This piece closes the back of a steering ball joint for good and carries its grease nipple. Heights are measured backward from the ball's centre.

It drops into a 39 mm bore onto a step at 13.5. A rim is then rolled over its back at 16, covering everything outside 34.6 mm diameter. A disc spring stands on its front face on a 14.2 mm circle, with 900 N at rest and 1.1 kN in a blow, when a bearing also lands outside 28.4 mm. The ball, 13.97 mm in radius, can tilt and shift back 0.25 mm, and must not touch.

The nipple has a 1/4-28 taper thread on a 7.9 mm shank and needs a full diameter of thread. It stands 9.6 mm above its hexagon's seat, and its tip must stay within 40 mm. Expect road salt. We need 100,000 a year.

Step and rim set the disc at 2.5 mm thick, and a 38.7 mm diameter drops freely into the bore. That is too thin for the nipple, which wants 6.35 mm of thread, so a 13 mm boss on the back gives 6.5 mm. The boss spreads to 19 mm at its foot, well inside the rolled rim.

The ball can reach 14.2 mm from its centre, 0.7 past the front face. A well 2.2 mm deep clears it and spreads the grease. At 12 mm wide it stays inside the spring's 14.2 mm circle, which keeps a flat to stand on.

Nothing is undercut, so the plate is cold headed from C10C in one piece, then drilled, tapped and zinc plated. The nipple's taper tightens with its hexagon 1.4 mm clear of the boss, and its tip ends 33.2 mm from the ball's centre.

The part in CadQuery (millimetres):

```python
"""Cover plate. Its front face lies at z = 0, 13.5 mm behind the ball's centre, and z runs backward."""

import cadquery as cq

STEP_D = 39
PLATE_D, PLATE_T, PLATE_EDGE = STEP_D - 0.3, 2.5, 0.2
WELL_D, WELL_FLOOR_D, WELL_DEPTH = 12, 8, 2.2  # room for grease and the tilted ball
BOSS_D, BOSS_FOOT_D, BOSS_FOOT_H, BOSS_THREAD_L = 13, 19, 5, 6.5
NIPPLE_THREAD = 6.35
BOSS_H = WELL_DEPTH + BOSS_THREAD_L
PLATE = [(0, WELL_DEPTH), (WELL_FLOOR_D / 2, WELL_DEPTH), (WELL_D / 2, 0), (PLATE_D / 2 - PLATE_EDGE, 0), (PLATE_D / 2, PLATE_EDGE),
         (PLATE_D / 2, PLATE_T - PLATE_EDGE), (PLATE_D / 2 - PLATE_EDGE, PLATE_T), (BOSS_FOOT_D / 2, PLATE_T), (BOSS_D / 2, BOSS_FOOT_H),
         (BOSS_D / 2, BOSS_H - PLATE_EDGE), (BOSS_D / 2 - PLATE_EDGE, BOSS_H), (0, BOSS_H)]

plate = (
    cq.Workplane("XZ")
    .polyline(PLATE).close()
    .revolve(360, (0, 0), (0, 1))
    .cut(cq.Workplane("XY").circle(NIPPLE_THREAD / 2).extrude(BOSS_H + 1))
)

result = plate
```
